Design the underside of a restaurant robot's chassis; 1,000 a year, over mopped floors. Datum: robot's middle, x left, y rearward, underside 33 mm above ground.

Keep clear: drive tyres at x ±137 to ±193, y −90 to 79 with their swing, edges rounded R14, and their axles from x ±74, all removed downward; casters sweeping R60 about (±134, 163) and (±134, −183), the front pair shifting 18 back and, when raised, 16 forward, where they sweep only R56 at your height.

The battery's lid, 124 × 264, lies flush at y −124 to 140. Its cradle's ears, 136 wide, rest on your top at y ±86 to ±93. The unit enters 8 further forward.

Chassis walls above x ±68 carry the bending. M4 screws arrive from above at (±50, 150/205), (±52, −160/−196), (±181, ±105) and (±24, −174). The (±52) group brings 500 N from the bumper.

Drop sensors, 23 × 11, look down at (±45, −233), with M3 screws 18 either side. Around (0, −201), 72 × 40 must be free of steel.

Nearly everything here is an opening, so I cut one flat galvanised sheet by laser and tap it. At 4 mm it gives an M4 screw 5.7 turns of thread, so no nuts hang below.

The wheel bays reach in to x ±72, which lets each motor drop out with its axle. At the rear casters the plate's corners are cut back to an arc of R63, 3 mm clear of their sweep. At the front ones that cut is 24 mm longer, because those casters also move fore and aft. That is less than their 34 mm of movement, but when raised they sweep only R56 at the plate's height and pass its corners at (±86, −231) by 1.6 mm.

The battery opening is 125 × 273 mm: the lid, 0.5 mm of play all round and the 8 mm slide. Two cross slots let the cradle's ears through. After the slide the ears lie on solid plate, 5.5 mm at each end, and carry the pack's weight even with the lid's screws out. Those screws, into the chassis walls, must be in before the robot drives: without them braking can slide the pack 8 mm forward to the slots, where it drops out.

Beside this opening only 9.5 mm of plate is left at each wheel bay. That is acceptable because the walls above carry the bending. The 500 N from the bumper spreads over four M4 threads.

The part in FreeCAD (millimetres):

```python
"""Floor plate."""

import FreeCAD as App
import Part
from FreeCAD import Vector

SIDES = (1, -1)
PLATE = 4
FLOOR_Z = 33
AXLE_Y = -4
CASTER_X = 134
CASTER_Y = (-183, 163)
CASTER_WELL = 126
WALL_SCREW_X = 50
HATCH = (124, 264)
HATCH_Y = 8
HATCH_SLIDE = 8
EAR_X = 68
EAR_Y = (86, 93)
RAIL_X, RAIL_FOOT_Y = 201, 105
DROP_X, DROP_Y, MAGNET_Y = 45, -233, -201
MAGNET_WINDOW = (72, 40)  # keep the steel away from the magnetic sensor


def grid(dx, dy, x=0.0, y=0.0):
    return [(x + i * dx / 2, y + j * dy / 2) for i in SIDES for j in SIDES]


DROP_SENSORS = [(s * DROP_X, DROP_Y) for s in SIDES]
WALL_FOOT = [(s * WALL_SCREW_X, y) for s in SIDES for y in (150, 205)]
RAIL_SCREWS = grid(2 * 181, 2 * RAIL_FOOT_Y)
GUIDE_SCREWS = grid(104, 36, 0, -178)
SENSOR_PLATE_SCREWS = [(s * 24, MAGNET_Y + 27) for s in SIDES]
DROP_SCREWS = [(x + s * 18, y) for x, y in DROP_SENSORS for s in SIDES]


def holes(places, d):
    """Holes through the plate at these places."""
    return [Part.makeCylinder(d / 2, PLATE, Vector(x, y, FLOOR_Z)) for x, y in places]


def round_corners(solid, radius):
    """Round the upright edges of a prism."""
    upright = [e for e in solid.Edges if e.BoundBox.ZLength > PLATE / 2]
    return solid.makeFillet(radius, upright)


def outline(points, radius):
    """A plate with rounded corners."""
    corners = [Vector(x, y, FLOOR_Z) for x, y in points]
    face = Part.Face(Part.makePolygon(corners + corners[:1]))
    return round_corners(face.extrude(Vector(0, 0, PLATE)), radius)


def mirrored(points):
    """A whole outline from its half at +x."""
    return [*points, *[(-x, y) for x, y in reversed(points)]]


def rounded(x, y, size, radius, grow=0.0):
    """A rounded rectangular opening centred at x, y."""
    width, height = size[0] + 2 * grow, size[1] + 2 * grow
    box = Part.makeBox(width, height, PLATE, Vector(x - width / 2, y - height / 2, FLOOR_Z))
    return round_corners(box, radius + grow)


def slot(x, y, length, width):
    """A slot along y, with length between the centres of its ends."""
    r, low, high = width / 2, y - length / 2, y + length / 2
    a, b = Vector(x + r, low, FLOOR_Z), Vector(x + r, high, FLOOR_Z)
    c, d = Vector(x - r, high, FLOOR_Z), Vector(x - r, low, FLOOR_Z)
    wire = Part.Wire([
        Part.LineSegment(a, b).toShape(),
        Part.Arc(b, Vector(x, high + r, FLOOR_Z), c).toShape(),
        Part.LineSegment(c, d).toShape(),
        Part.Arc(d, Vector(x, low - r, FLOOR_Z), a).toShape(),
    ])
    return Part.Face(wire).extrude(Vector(0, 0, PLATE))


front, rear = CASTER_Y
edge, nose = RAIL_X - 4, 86
wheel = [(edge, -88), (146, -88), (133, -75), (72, -75), (72, 75), (125, 75), (125, 88), (edge, 88)]
half = [(nose, -246), (nose, front), (CASTER_X, front + 55), (edge, front + 55), *[(x, AXLE_Y + y) for x, y in wheel],
        (edge, rear - 37), (CASTER_X, rear - 37), (nose, rear), (nose, 225)]

part = outline(mirrored(half), 4)
cuts = holes([(s * CASTER_X, rear) for s in SIDES], CASTER_WELL)
cuts += [slot(s * CASTER_X, front + 5, 24, CASTER_WELL) for s in SIDES]
cuts += [rounded(x, y, (24, 12), 2) for x, y in DROP_SENSORS]
cuts.append(rounded(0, MAGNET_Y, MAGNET_WINDOW, 4))
cuts.append(rounded(0, HATCH_Y - HATCH_SLIDE / 2, (HATCH[0], HATCH[1] + HATCH_SLIDE), 4, 0.5))
for s in SIDES:
    cuts.append(rounded(0, s * sum(EAR_Y) / 2 - HATCH_SLIDE, (2 * EAR_X, EAR_Y[1] - EAR_Y[0]), 1.5, 0.5))
cuts += holes([*RAIL_SCREWS, *GUIDE_SCREWS, *WALL_FOOT, *SENSOR_PLATE_SCREWS], 4)
cuts += holes(DROP_SCREWS, 3)
for tool in cuts:
    part = part.cut(tool)

result = part.removeSplitter()
Part.show(result)
```
